- Sets the distance between the two halves of a gear's output carrier, round each screw that draws them together.
- Datum: the rear half's flat face.
- The front half's face lies 8.58 mm away. It has a 4.5 mm seat, 1.6 mm deep, with a flat floor round a 2.7 mm hole.
- An M2.5 screw passes through the middle, with about 1.5 kN of tension.
- Two discs move round this part between the halves. Their 6.2 mm holes swing 0.7 mm off centre and must not touch it.
- The discs have only 0.2 mm of end play, which this length governs.
- The screws also preload the carrier's two ball bearings through this part: each inner ring is drawn 0.06 mm inward. A shim, picked in steps of 0.01 mm against the ends of the four sleeves, takes up an error that all four share, but not a difference between them.
- Runs in grease, up to about 95 °C.
- Four per joint: 4,000 a year.

Length matters most here. An error of 0.2 mm would use up the discs' whole end play, and a much smaller difference between the four sleeves upsets the bearings. With 0.05 mm between opposite sleeves, 36 mm apart, the rear half tilts by 0.05 × 50 / 36 = 0.07 mm across the bearing's 50 mm ball circle. One side is then drawn in 0.035 mm too far and the other 0.035 mm too little, over half of the 0.06 mm that sets the preload. The sleeve is drilled, turned and parted from C45 bar, and the parted end is then faced to 10.18 mm: 8.58 between the halves plus 1.6 in the seat. The finished sleeves are measured and sorted into sets of four, alike within 0.01 mm.

It has one outside diameter, 4.45 mm, so a single cut makes both the fit in the seat and the free length. In the swinging disc holes it keeps (6.2 − 4.45) / 2 − 0.7 = 0.175 mm of clearance.

The 2.7 mm bore clears the screw. A 0.2 mm chamfer leads the front end into its seat and makes it the weakest section, 7.2 mm². At 1.5 kN that is about 210 MPa, which C45 carries without hardening. The rear end stays square, to bear on its full area. The sleeve is bonded in its seat so that it stays put during assembly.

CAD program (CadQuery, mm):

```python
"""Tie sleeve."""

import cadquery as cq

EDGE = 0.2
PILOT_PLAY = 0.05
CLEARANCE = {1.6: 1.8, 2: 2.4, 2.5: 2.7, 3: 3.4}
MAIN_BEARING = (45, 55, 6, 47.8, 52.2, 2.8, 32)  # 6709-2RS, on j6 seats in H6 bores
MAIN_W = MAIN_BEARING[2]
RING_PIN_L = 8
PIN_FLOAT = 0.2
DISC_T, DISC_FLOAT, WASHER_T = 4, 0.1, 0.38
SLEEVE_SEAT_D = 4.5
SLEEVE_SEAT_L = 1.6
MAIN_FRONT_Z = 0.5  # of the outer ring
LAND_FRONT_Z = MAIN_FRONT_Z - MAIN_W - WASHER_T
LAND_REAR_Z = LAND_FRONT_Z - RING_PIN_L - PIN_FLOAT
GEAR_MID_Z = (LAND_FRONT_Z + LAND_REAR_Z) / 2
GEAR_FRONT_Z = GEAR_MID_Z + WASHER_T / 2 + DISC_T + DISC_FLOAT
GEAR_REAR_Z = 2 * GEAR_MID_Z - GEAR_FRONT_Z
SLEEVE_L = GEAR_FRONT_Z - GEAR_REAR_Z + SLEEVE_SEAT_L

sleeve = (
    cq.Workplane("XY")
    .circle((SLEEVE_SEAT_D - PILOT_PLAY) / 2)
    .extrude(SLEEVE_L)
    .faces(">Z")
    .edges()
    .chamfer(EDGE)
    .faces(">Z")
    .workplane()
    .hole(CLEARANCE[2.5])
)

result = sleeve
```
